The controller board of a sidewalk robot sits in a plastic box, and this part closes the box against spray while the board's status lamp stays visible. The box measures 150 x 116 mm outside. Eight bosses, 8 mm across, stand 2 mm above its rim and take 2.9 mm tapping screws; from the box's middle they lie at x -70, 0 and 70 with y ±63, and at x ±80 with y 0. A 3 mm foam gasket, 151.5 x 117.5 mm outside, is glued under the cover, bears on the rim and must be squeezed evenly to 2 mm. The cover comes off whenever the board is unplugged. Ten a year are made.

Since the lamp must show, the whole cover is clear. I choose polycarbonate over acrylic, which cracks more easily round screws that are often undone. At ten a year it is cut flat from 2 mm sheet, with no mould.

The body is 152 x 118 mm, just over the gasket's outline, so the foam is backed to its edge. The screws lie outside the box, and eight round-ended ears 10 mm wide reach out to them and cover the 8 mm bosses. When the screws are tight, the ears rest on the bosses. These set the gap at 2 mm, so the foam is squeezed by a third however hard someone turns the screwdriver. The holes are 3.4 mm for 2.9 mm screws, which allows for error in the bosses' places.

CAD program (FreeCAD, mm):

```python
"""Board cover. Clear, so that the board's lamp shows."""

import FreeCAD as App
import Part
from FreeCAD import Vector

CLEAR = {3: 3.4, 4: 4.5, 5: 5.5, 6: 6.6}
SHEET = 2
EAR_W = 10
CASE_L = 150
CASE_W = 116
CASE_WALL = 2
COVER_SCREWS = [(x, y) for x in (-70, 0, 70) for y in (-63, 63)] + [(-80, 0), (80, 0)]


def holes(d, start, end, at=((0, 0),)):
    return [Part.makeCylinder(d / 2, end - start, Vector(x, y, start)) for x, y in at]


def slab(length, width, radius, start, end, at=(0, 0)):
    corner = Vector(at[0] - length / 2, at[1] - width / 2, start)
    box = Part.makeBox(length, width, end - start, corner)
    upright = [e for e in box.Edges if e.BoundBox.ZLength > (end - start) / 2]
    return box.makeFillet(radius, upright)


def ears(screws, width, start, end):
    """A round-ended strip from a screw to the point given with it."""
    first, second = [Vector(x, y, start) for x, y in screws]
    along = (second - first).normalize() * (width / 2)
    side = Vector(-along.y, along.x, 0)
    outline = Part.Wire([
        Part.LineSegment(first - side, second - side).toShape(),
        Part.Arc(second - side, second + along, second + side).toShape(),
        Part.LineSegment(second + side, first + side).toShape(),
        Part.Arc(first + side, first - along, first - side).toShape(),
    ])
    return Part.Face(outline).extrude(Vector(0, 0, end - start))


def nearest_wall(x, y):
    """The point in the middle of the box's wall that lies next to a screw."""
    half_l, half_w = (CASE_L - CASE_WALL) / 2, (CASE_W - CASE_WALL) / 2
    return max(-half_l, min(half_l, x)), max(-half_w, min(half_w, y))


cover = slab(CASE_L + 2, CASE_W + 2, 3, 0, SHEET)
cover = cover.multiFuse(
    [ears((screw, nearest_wall(*screw)), EAR_W, 0, SHEET) for screw in COVER_SCREWS]
).removeSplitter()
cover = cover.cut(holes(CLEAR[3], 0, SHEET, COVER_SCREWS))

result = cover
Part.show(result)
```
